A cam lock must open by exactly a quarter turn, clockwise from the front, and stop firmly at both ends. This piece turns with the spindle and meets fixed lugs on the barrel. Some doors need the opposite hand, preferably from the same piece.

Angles are seen from the front, with the lock shut; z runs backward from the barrel's end face.

- Lugs: two, from 70 to 110 and from 250 to 290 degrees, between radii of 6.9 and 8.7 mm, standing out to z = 1.35.
- Spindle: 7 mm square with 0.8 mm corners; its shoulder is at z = 0.2.
- Cam: flat front face at z = 1.7, clamped by a screw.
- Torque against either stop: 5 N m.
- Indoor air, occasionally damp.
- 30,000 a year.

Shoulder and cam leave 1.5 mm, so a flat stamping fills the space. Two cuts of 130 degrees, the lug's 40 plus the turn's 90, leave two teeth that meet the lugs at both ends of travel. Turned over, the washer gives the other hand.

The teeth reach a radius of 8.8 mm and cover the lugs' full width; the cuts go down to 6.6 mm, 0.3 mm inside them. At 5 N m each tooth pushes 5000 / (2 × 7.8) = 321 N over 1.8 × 1.15 mm, or 155 MPa.

C45 steel, hardened to 38 HRC, keeps the tooth edges and the square's corners from being beaten out, and zinc plating keeps off rust. The 7.15 mm square slips on by hand, and about 1.8 mm of metal remains between its corners and the cuts.

The part in CadQuery (millimetres):

```python
"""Stop washer, placed as with the lock shut. Here Z points to the front, and the origin is
in the washer's back face, which lies on the cam at the brief's z = 1.7."""

import math

import cadquery as cq

GAP = 0.15
SQUARE = 7  # the spindle's square
STOP_LUGS, STOP_ARC, TURN = (70, 250), 40, 90
WASHER_R, WASHER_CUT_R, WASHER_T = 8.8, 6.6, 1.5


def polar(radius, angle):
    return radius * math.cos(math.radians(angle)), radius * math.sin(math.radians(angle))


washer = cq.Workplane("XY").moveTo(*polar(WASHER_R, STOP_LUGS[0]))
for start in STOP_LUGS:
    end = start + STOP_ARC + TURN
    next_start = start + 180
    washer = (
        washer.lineTo(*polar(WASHER_CUT_R, start))
        .threePointArc(polar(WASHER_CUT_R, (start + end) / 2), polar(WASHER_CUT_R, end))
        .lineTo(*polar(WASHER_R, end))
        .threePointArc(polar(WASHER_R, (end + next_start) / 2), polar(WASHER_R, next_start))
    )
washer = washer.close().extrude(WASHER_T)

drive = (
    cq.Workplane("XY")
    .box(SQUARE + GAP, SQUARE + GAP, WASHER_T, centered=(True, True, False))
    .edges("|Z")
    .fillet(0.75)
)

result = washer.cut(drive)
```
